A ring gear carries a rotating camera column and must stand level above a plate. Six of these parts hold it there. Two more fill an equal gap between a bumper plate and a vehicle's floor.

- Gap in both places: 11 mm.
- An M4 screw passes through each part and clamps the joint, with about 2.5 kN.
- At the gear, the seat's outer edge lies 4.5 mm from the screw's axis; nothing should stand out past it.
- Working load at the gear: up to 240 N on one part, in push or pull.
- All six under one gear must be of equal length, or the gear's bearing is twisted.
- 1,200 a year, for dry, dusty use.

Equal length matters most, so these are turned from bar and faced at both ends, which gives square ends and a repeatable 11 mm. Cut tube would need facing anyway.

The outside is 9 mm, the largest that stays within the gear's seat when centred on the screw. That spreads the clamp over π/4 × (9² − 4.5²) = 48 mm², or 52 MPa at 2.5 kN, safe for 6061-T6 on aluminium plates. The bore is 4.5 mm, normal clearance for M4. That leaves 0.25 mm of play to each side, and the part can stand out past the seat by as much, so at the gear push each one toward the gear's middle while its screw is tightened.

The 240 N from the column is a tenth of the clamp force, so the joint doesn't open under pull. With no step or flange, the part goes in either way up, and one size serves gear and bumper. It stays bare aluminium.

The part in CadQuery (millimetres):

```python
"""Gear spacer."""

import cadquery as cq

CLEAR = {3: 3.4, 4: 4.5, 5: 5.5, 6: 6.6, 8: 9, 10: 11}  # ISO 273, medium
FLOAT_Z = 830
FLOAT_T = 5
GEAR_Z = 846
STAND_D = 9

GEAR_SLEEVE = (CLEAR[4], STAND_D, GEAR_Z - FLOAT_Z - FLOAT_T)  # also on the bumper's lower plate


def make_sleeve(bore, outside, length):
    return cq.Workplane("XY").circle(outside / 2).circle(bore / 2).extrude(length)


result = make_sleeve(*GEAR_SLEEVE)
```
